This is the upright rear wall of a driverless pallet truck's welded chassis, 200 a year; it fits inside a cover whose inner faces lie 448 mm either side of centre and 668 mm above the floor, with 45° shoulders starting 614 mm up, and stays 80 mm off the floor. Link arms 16 mm thick pass through it 215 mm either side of centre, sweeping heights of 89 to 211 and 425 to 545 mm, and lugs on its centre line bring 19.9 kN down, 55 mm off its face and 262 mm up, with a cross beam behind. It also takes grommets in 30 mm holes at ±65/430 and a 26 mm hole at +297/370, M12 × 1 switches at −119/365 and −119/485, and an M6 screw at −305/583; hands can touch its edges, and the shop must screw it down to dress them.

Everything here lies in one plane, so a flat S355 plate, laser-cut and 7.9 mm thick, does the job and welds well. At that thickness the M12 × 1 switches get nearly eight threads straight in the plate.

It is 888 mm wide and ends at 666.5 mm, about 4 mm inside the cover at the sides and 1.5 mm at the top. The foot is at 90 mm.

The arm windows are 25 mm wide, which leaves 4.5 mm on each side of an arm. The upper ones run from 420 to 550 mm. The lower ones reach 215 mm and are open at the foot, because the arms sweep past the plate's lower edge.

The ram's moment is 19.9 kN × 55 mm = 1.1 kN m. The cross beam takes it, so the plate needs no ribs of its own.

Two 8 mm holes at ±280/330 hold the plate down while its edges are chamfered.

CAD program (FreeCAD, mm):

```python
"""Rear plate."""

import FreeCAD as App
import Part
from FreeCAD import Vector

SIDES = (-1, 1)  # near, far
T3H = 3.42
T5 = 4.76
T8 = 7.94
T10 = 9.53
T16 = 15.88
FORK_Y = 215
FORK_LOW = 85
STROKE = 120
RIB_GAP = 127
RIB_Y = (RIB_GAP + T8) / 2
POST_IN = FORK_Y - RIB_Y - T8 / 2
LINK_RISE = 335
LINK_LOW = 150
LUG_GAP = 20
FLAG_Z = 280
FLAG_W = 38
FLAG_BEND = 7
SHELL_HALF = 452
SHELL_TOP = 672
SHOULDER = 56
REAR_FOOT = 90
TOOLING_D = 8
REAR_TOOLING = [(s * 280, 330) for s in SIDES]
WALL_IN = FORK_Y + LUG_GAP / 2
WALL_OUT = WALL_IN + T10
WING_Z = 188
WING_TOP = WING_Z + T16
PACK_AT = (335, WALL_OUT + 62, 370)
HOSE_GROMMET = (12, 26, 31, 2, 7.5)
LIFT_SWITCH_Y = (T5 + FLAG_BEND + FLAG_W) / 2 - POST_IN
LIFT_SWITCHES = [(LIFT_SWITCH_Y, FORK_LOW + FLAG_Z), (LIFT_SWITCH_Y, FORK_LOW + STROKE + FLAG_Z)]
REAR_WIRES, GROMMET = [(-65, 430), (65, 430)], (22, 30, 38, 3, 9)  # bore, hole, flange, lip, length
BATTERY = (196, 168, 350)
STRAP_Y = -305
BATTERY_Z = WING_TOP + T3H
BATTERY_TOP = BATTERY_Z + BATTERY[2]
STRAP_HEAD = (STRAP_Y, BATTERY_TOP + 26)


def holes(d, at):
    return [Part.makeCylinder(d / 2, T8 + 2, Vector(-1, y, z), Vector(1, 0, 0)) for y, z in at]


def window(at, w, h, r):
    y, z = at
    box = Part.makeBox(T8 + 2, w, h, Vector(-1, y - w / 2, z - h / 2))
    return box.makeFillet(r, [e for e in box.Edges if e.BoundBox.XLength > 1 and e.BoundBox.YLength < 0.01 and e.BoundBox.ZLength < 0.01])


def outline(*points):
    """A polygon; a third number rounds that corner."""
    corners = [Vector(0, p[0], p[1]) for p in points]
    shape = Part.Face(Part.makePolygon(corners + corners[:1])).extrude(Vector(T8, 0, 0))
    for r in sorted({p[2] for p in points if len(p) == 3}):
        middles = [Vector(T8 / 2, p[0], p[1]) for p in points if len(p) == 3 and p[2] == r]
        edges = [e for e in shape.Edges if any(e.CenterOfMass.distanceToPoint(m) < 0.01 for m in middles)]
        shape = shape.makeFillet(r, edges)
    return shape


def make_rear_plate():
    half, top = SHELL_HALF - 8, SHELL_TOP - 5.5
    plate = outline((-half, REAR_FOOT, 5), (half, REAR_FOOT, 5), (half, top - SHOULDER + 4, 10), (half - SHOULDER + 4, top, 10), (SHOULDER - 4 - half, top, 10), (-half, top - SHOULDER + 4, 10))
    cuts = []
    for s in SIDES:  # ways for the cranks and the upper links
        cuts.append(window((s * FORK_Y, LINK_LOW - 15), LUG_GAP + 5, 160, 6))
        cuts.append(window((s * FORK_Y, LINK_LOW + LINK_RISE), LUG_GAP + 5, 130, 6))
    cuts += holes(HOSE_GROMMET[1], [PACK_AT[1:]])
    cuts += holes(GROMMET[1], REAR_WIRES)
    cuts += holes(12, LIFT_SWITCHES)
    cuts += holes(6, [STRAP_HEAD])
    cuts += holes(TOOLING_D, REAR_TOOLING)
    return plate.cut(cuts)


result = make_rear_plate()
Part.show(result)
```
